The input of a strain wave gear is an oval rotor that bends a thin ball bearing. Measure from the balls' plane, with + toward the motor.

The bearing's inner ring is 35.6 mm in bore, 38.8 outside and 8 mm wide, centred on the plane. It must be stretched 0.25 mm in radius on one axis and drawn in by the same amount square to it. Its plastic cage stays round, 40 to 46 mm across, with its closed back at -3.6; it must not drift off the balls to the rear. The bearing sits in a tube of 49.1 mm bore, and the arm may reach in from behind as far as -23.

The motor shaft is 14 mm with a 5 mm DIN 6885 key, and it alone centres and holds the rotor. Some hosts bolt on from the front with four M4 on a 27 mm circle, the first in line with the key.

Expect about 1 N m at peak and 6,500 rpm. We build 5,000 a year, and have no grinder for profiles that are not round.

The oval sets how deep the gear's teeth mesh, so it is the face that matters. It measures 36.11 by 35.11 mm: the bearing's bore plus 0.01 mm for the press fit, with 0.25 mm added and taken off in radius. It is milled, then sent out to be ground from the bore on a CNC cam grinder. An ordinary grinder can't do it in eccentric settings: the oval's ends have a radius of 17.1 mm about a centre 1 mm off the bore's, and a full turn there would cut 2 mm off the opposite end.

The body is turned from tempered 42CrMo4 bar, with a 14 H7 bore and a broached keyway over its full 13.5 mm. That length gives the shaft more hold than the bearing's 8 mm would.

A 37.8 mm shoulder stops the inner ring and stays below its outside, even on the short axis. A neck of 34.8 mm lets the wheel run out there. Behind it, a 43 mm flange stands 0.7 mm from the cage's back and keeps it on the balls.

The hub narrows to 22 mm, so the four M4 threads run out behind the flange, clear of it.

The model, in CadQuery:

```python
"""Cam. z = 0 is the hub's rear face; the balls' plane is at z = 9.5, and +z looks toward the motor."""

import cadquery as cq

EDGE = 0.3                                          # usual chamfer
FINE_EDGE = 0.2                                     # at holes and on thin rings
M4 = 4
WAVE = 0.25                                         # at the balls: out on the cam's long axis, in on its short one
WAVE_BORE = 35.6
WAVE_INNER_W = 8
CAM_L, CAM_EDGE = 13.5, 0.4
CAM_PRESS = 0.01                                    # k5, over the bearing's bore
CAM_BORE, KEY_W, KEY_TO = 14, 5, 9.3                # H7, with the DIN 6885 keyway of a 14 mm motor shaft
CAM_PCD, CAM_HOLES = 27, 4
CAM_SHOULDER_D, CAM_SHOULDER_T, CAM_HUB_D = 37.8, 1.5, 22
CAM_FLANGE_D, CAM_FLANGE_STEP = 43, 0.3             # stands behind the cage, clear of it, and keeps it on the balls
CAM_NECK_D, CAM_NECK_W = 34.8, 1                    # grinding relief at the shoulder


def oval(d, z):
    """What the wave makes of a circle of diameter d; the long axis is x."""
    return cq.Workplane("XY", origin=(0, 0, z)).ellipse(d / 2 + WAVE, d / 2 - WAVE)


# The keyway and the oval's long axis lie along x.
seat, hub, shoulder, flange, neck = WAVE_BORE + CAM_PRESS, CAM_HUB_D / 2, CAM_SHOULDER_D / 2, CAM_FLANGE_D / 2, CAM_NECK_D / 2
seat_z = CAM_L - WAVE_INNER_W
disc_z, flange_z, neck_z = seat_z - CAM_SHOULDER_T, seat_z - CAM_FLANGE_STEP, seat_z + CAM_NECK_W

cam = (
    cq.Workplane("XZ")
    .polyline([(0, 0), (hub - EDGE, 0), (hub, EDGE), (hub, disc_z), (flange - EDGE, disc_z), (flange, disc_z + EDGE),
               (flange, flange_z - FINE_EDGE), (flange - FINE_EDGE, flange_z), (shoulder, flange_z), (shoulder, seat_z),
               (neck, seat_z), (neck, neck_z), (0, neck_z)])
    .close()
    .revolve(360, (0, 0, 0), (0, 1, 0))
)
cam = cam.union(oval(seat, neck_z).extrude(CAM_L - neck_z).edges(">Z").chamfer(CAM_EDGE))
cam = (
    cam.faces(">Z").workplane(origin=(0, 0, 0))
    .cskHole(CAM_BORE, CAM_BORE + 2 * FINE_EDGE, 90)
    .faces("<Z").workplane(origin=(0, 0, 0))
    .cskHole(CAM_BORE, CAM_BORE + 2 * FINE_EDGE, 90)
)
cam = cam.cut(cq.Workplane("XY").box(KEY_TO, KEY_W, CAM_L, centered=(False, True, False)))
cam = (
    cam.faces(">Z").workplane(origin=(0, 0, 0))
    .polarArray(CAM_PCD / 2, 0, 360, CAM_HOLES)
    .cskHole(M4, M4 + 2 * EDGE, 90)
)

result = cam
```
